Two steel uprights hang from a crossbar at a robot's front and carry its bumper. Near the top they need tying together, and the owner wants somewhere to fix small sensors and leads later.

- Uprights: centres 192 mm apart, each 22 mm wide, with flat front faces in one plane.
- Threads: two M6 in each upright, 16 mm apart, one above the other.
- Load: 800 N pulling the uprights apart or pushing them together, from a sideways knock at one foot.
- Outdoors, damp grass, stored dry.
- One a year.

The faces lie in one plane, so a flat strip is enough. I laser cut it from 2 mm galvanised sheet, which needs no painting; only the cut edges are bare.

It measures 216 × 34 mm, which leaves 8.7 mm of metal beyond the screw holes at each end. Four 6.6 mm holes take the M6 screws. With two at each end, the strip also resists the uprights tilting against each other.

For later additions there are ten 5 mm holes in two rows, and six 12 mm holes along the middle for leads and ties. The narrowest section, at the screws, has 20.8 mm of width, or 42 mm². At 800 N that is 19 MPa. In compression, with its ends held flat against the uprights, the strip would buckle only near 3 kN.

CAD program (build123d, mm):

```python
"""Cross strip. A perforated strip that braces the uprights."""

from build123d import *

ROD_X = 96
UPRIGHT_BOLTS_Z = (288, 272)
CROSS_STRIP, SHEET_T, SHEET_CORNER = (216, 34), 2, 3
CUT = Mode.SUBTRACT

with BuildPart() as strip:
    with BuildSketch():
        RectangleRounded(*CROSS_STRIP, SHEET_CORNER)
        with GridLocations(2 * ROD_X, UPRIGHT_BOLTS_Z[0] - UPRIGHT_BOLTS_Z[1], 2, 2):
            Circle(3.3, mode=CUT)
        with GridLocations(28, 1, 6, 1):
            Circle(6, mode=CUT)
        with GridLocations(28, 14, 5, 2):
            Circle(2.5, mode=CUT)
    extrude(amount=SHEET_T)

result = strip.part
```
